At the front of each shoulder, a round recess shows the screws that hold a robot's upper arm to its drive. We want a lid for it that service staff can take off and refit many times. There are two on a robot, so 200 a year.

The recess is 79.3 mm across and 2 mm deep, with a flat floor. The drive's screw heads lie flush with the floor. Four M3 threads sit on a 42 mm circle, at quarter turns. One of them lies over a cable channel, whose roof is only 4 mm thick, so nothing may reach deeper than that below the floor.

The lid carries no working load, but the shoulder gets knocked against shelves and door frames.

Knocks and repeated removal call for metal rather than a snap-in plastic lid. A flat disc is quickly turned from 6061-T6 bar, then drilled, countersunk and tapped, and painted dark with the thread plugged.

It is 79 mm across, which leaves 0.15 mm all round in the recess. At 3 mm thick it stands 1 mm out, and a 1 mm chamfer takes away that edge so it doesn't catch.

That also leaves nothing to grip once the screws are out, so the lid has an M3 thread right through its centre. One of its own screws, turned in there, pushes against the recess floor and lifts the lid about 1 mm: of the screw's 6 mm, its head takes 1.9 and the lid 3. The head stays outside and serves as a handle.

The cable channel decides the screws. Countersunk M3 × 6 screws sit 0.3 mm below the lid's face and reach 3.3 mm under the recess floor, 0.7 mm short of the channel. The next longer standard screw, 8 mm, would break through into the cables.

CAD program (build123d, mm):

```python
"""Shoulder cap."""

from collections import namedtuple
from build123d import *

CUT = Mode.SUBTRACT


def outline(points, plane=Plane.XY):
    """A sketch through (u, v) corners; a third number rounds that corner."""
    with BuildSketch(plane, mode=Mode.PRIVATE) as sketch:
        with BuildLine():
            Polyline([p[:2] for p in points], close=True)
        make_face()
        for u, v, r in (p for p in points if len(p) > 2):
            fillet(sketch.vertices().sort_by_distance((u, v, 0))[0], r)
    return sketch.sketch


def turned(points, mode=Mode.ADD, at=Location()):
    """A profile of (diameter, z) corners revolved about z; a third number chamfers that corner."""
    corners = []
    for before, (d, z, *edge), after in zip([points[-1], *points], points, [*points[1:], points[0]]):
        here = Vector(d / 2, z)
        corners += [here + (Vector(p[0] / 2, p[1]) - here).normalized() * edge[0] for p in (before, after)] if edge else [here]
    revolve(outline([(c.X, c.Y) for c in corners], Plane(at * Plane.XZ.location)), Axis(at), mode=mode)


Screws = namedtuple("Screws", "head d length grip places")
CLEARANCE = {2: 2.4, 2.2: 2.6, 2.5: 2.9, 2.9: 3.4, 3: 3.4, 4: 4.5, 5: 5.5, 6: 6.6, 8: 9, 10: 11}
COUNTERBORE = {2: 4.4, 2.2: 4.8, 2.5: 5, 2.9: 6.2, 3: 6, 4: 8, 5: 9.5, 6: 11, 8: 14, 10: 17}
SUNK_HEAD = 2.24  # ISO 10642, times the thread


def circle_of(count, d, at=Location(), start=0):
    return [at * Rot(0, 0, start + 360 * k / count) * Pos(d / 2, 0, 0) for k in range(count)]


def drill(places, profile):
    """One stepped hole of (diameter, z) corners at each place."""
    with BuildPart(mode=Mode.PRIVATE) as tool:
        turned([(0, profile[0][1]), *profile, *([(0, profile[-1][1])] if profile[-1][0] else [])])
    with Locations(*places):
        add(tool.part, mode=CUT)


def passes(screws, at=Location(), sink=0):
    """Clearance holes, with their countersinks, and counterbores `sink` high."""
    d, wide = CLEARANCE[screws.d], SUNK_HEAD * screws.d + 0.1
    if screws.head == "Sunk":
        head = [(round(wide + 0.05, 1), sink), (round(wide + 0.05, 1), (round(wide + 0.05, 1) - wide) / 2 + 0.05)] if sink else [(wide + 0.1, 0.1)]
        profile = [*head, (d, 0.05 - (wide - d) / 2)]
    else:
        profile = [(COUNTERBORE[screws.d], sink), (COUNTERBORE[screws.d], 0), (d, 0)] if sink else [(d, 0)]
    drill([at * p for p in screws.places], [*profile, (d, -screws.grip)])


CAP_T = 3
CAP_CIRCLE = 42
SHOULDER_CAP = 79
CAP_SCREWS = Screws("Sunk", 3, 6, CAP_T - 0.3, circle_of(4, CAP_CIRCLE, Pos(0, 0, CAP_T - 0.3)))
d = SHOULDER_CAP

with BuildPart() as cap:
    turned([(0, 0), (d, 0, 0.3), (d, CAP_T, 1), (0, CAP_T)])
    passes(CAP_SCREWS, sink=1)
    drill([Pos(0, 0, CAP_T)], [(CAP_SCREWS.d, 0), (CAP_SCREWS.d, -CAP_T)])  # a thread, in which one of the lid's own screws lifts it off

result = cap.part
```
